- The nose of a drone's pod comes off for access. This piece is the fixed face that it locates on and is screwed to.
- Datum: the pod's centreline and the underside of its skin at the joint. The section there is a rounded shape, 150 mm wide and 172 mm high.
- It is bonded into a recess in the nylon shell, 1.5 mm inside the outer surface all round.
- The nose brings two locating studs, 7.7 mm in diameter, 26 mm each side and 21 mm up.
- Two M4 thumb screws pass through from behind into the nose, 30 mm each side and 148 mm up.
- The nose weighs under 0.1 kg, so 3 N at 3 g. A hand may push it with 20 N.
- Outdoor use, light rain. 40 needed a year.

A flat face with four accurate holes is a job for laser-cut sheet. I use 1.21 mm aluminium 5052, which resists weather without a coating.

The outline follows the pod 1.7 mm inside its surface, which leaves a glue gap of about 0.2 mm in the recess.

Locating and clamping are kept apart. The stud holes are 8 mm, close on the 7.7 mm studs, and set the nose's position. The screw holes are 4.5 mm, loose on M4, so the screws only pull the faces together.

The loads are small, so the middle is cut away: a window of 128 × 108 mm, crossed by a slot of 36 × 148 mm. About 9 mm of rim is left at the sides at mid-height, narrowing to 7 mm near the window's upper corners and 5.4 mm near its lower ones. Above and below the window, on each side of the slot, more metal is left for the studs and screws.

CAD program (build123d, mm):

```python
"""Pod ring.

The plate lies flat, with y up the pod; the underside of the pod's skin is at y = 206.
"""

import math
from bisect import bisect
from functools import cache
from build123d import *

RIGHT, LEFT = SIDES = (-1, 1)
CLEAR = {3: 3.4, 4: 4.5, 5: 5.5}
POD_NOSE, POD_TAIL, POD_TIP_Z, POD_FULLNESS = -530, 606, (294, 283), 2.4
POD_ROWS = [(-516, 38, 256, 333), (-478, 63, 221, 361), (-415, 75, 206, 378), (-300, 84, 193, 394), (-160, 88, 186, 400), (-90, 89, 185, 401), (0, 88, 184, 397),
            (150, 83, 183, 382), (300, 71, 182, 362), (420, 56, 191, 345), (520, 41, 216, 328), (582, 29, 238, 319), (600, 17, 259, 305)]  # station, half width, belly, spine
NOSE_SEAM = -415
RING_THICK, RING_INSET, RING_WINDOW, RING_WINDOW_Z = 1.21, 1.7, (128, 108, 28), 290
NOSE_SCREWS, NOSE_STUDS = (30, 354), (26, 227)
STUD_D = 8
UP = (0, 0, 1)


def pairs(*spots):
    return [(side * x, y) for x, y in spots for side in SIDES]


def blend(xs, ys, x):
    """A smooth curve through the points (xs, ys) that never overshoots them."""
    steps = [b - a for a, b in zip(xs, xs[1:])]
    rates = [(b - a) / h for a, b, h in zip(ys, ys[1:], steps)]
    slopes = [rates[0], *(3 * (g + h) / ((2 * h + g) / p + (h + 2 * g) / q) if p * q > 0 else 0 for p, q, g, h in zip(rates, rates[1:], steps, steps[1:])), rates[-1]]
    k = min(max(bisect(xs, x) - 1, 0), len(steps) - 1)
    t, h = (x - xs[k]) / steps[k], steps[k]
    return (1 + 2 * t) * (1 - t) ** 2 * ys[k] + t * (1 - t) ** 2 * h * slopes[k] + t * t * (3 - 2 * t) * ys[k + 1] + t * t * (t - 1) * h * slopes[k + 1]


def pod_turn(y):
    return math.acos(1 - 2 * (y - POD_NOSE) / (POD_TAIL - POD_NOSE))


def pod_station(turn):
    return POD_NOSE + (POD_TAIL - POD_NOSE) * (1 - math.cos(turn)) / 2


@cache
def pod_lines(inset):
    """Side line, belly line and spine of the pod, inset from the paint."""
    turns, lines = [0, *(pod_turn(row[0]) for row in POD_ROWS), math.pi], []
    for column, ends, outward in ((1, (0, 0), 1), (2, POD_TIP_Z, -1), (3, POD_TIP_Z, 1)):
        sizes = [ends[0], *(row[column] for row in POD_ROWS), ends[1]]
        point = lambda turn: Vector(pod_station(turn), blend(turns, sizes, turn))
        line = []
        for turn in (math.pi * k / 160 for k in range(161)):
            way = (point(turn + 0.001) - point(turn - 0.001)).normalized()
            line.append(point(turn) + Vector(way.Y, -way.X) * inset * outward)
        lines.append(([p.X for p in line], [p.Y for p in line]))
    return lines


@cache
def pod_size(y, inset=0):
    return [blend(*line, y) for line in pod_lines(inset)]


def pod_point(y, angle, inset=0):
    half, belly, spine = pod_size(y, inset)
    c, s = math.cos(math.radians(angle)), math.sin(math.radians(angle))
    r = (abs(c) ** POD_FULLNESS + abs(s) ** POD_FULLNESS) ** (-1 / POD_FULLNESS)
    return Vector(half * r * c, y, (spine + belly) / 2 + (spine - belly) / 2 * r * s)


def pod_outline(y, inset=0):
    points = [pod_point(y, 18 * k - 63, inset) for k in range(20)]
    return Face(Wire([Edge.make_spline([(p.X, p.Z) for p in points], periodic=True, parameters=list(range(21)))]))


@cache
def ring_face(stud_hole, screw_hole):
    with BuildSketch() as face:
        add(pod_outline(NOSE_SEAM, RING_INSET))
        with Locations((0, RING_WINDOW_Z)):
            RectangleRounded(*RING_WINDOW, mode=Mode.SUBTRACT)
            RectangleRounded(36, 148, 10, mode=Mode.SUBTRACT)
        with Locations(*pairs(NOSE_STUDS)):
            Circle(stud_hole / 2, mode=Mode.SUBTRACT)
        with Locations(*pairs(NOSE_SCREWS)):
            Circle(screw_hole / 2, mode=Mode.SUBTRACT)
    return face.sketch


def pod_ring_face():
    return ring_face(STUD_D, CLEAR[4])


face = pod_ring_face()
thick = RING_THICK

with BuildPart() as part:
    extrude(face, thick, dir=UP)

result = part.part
```
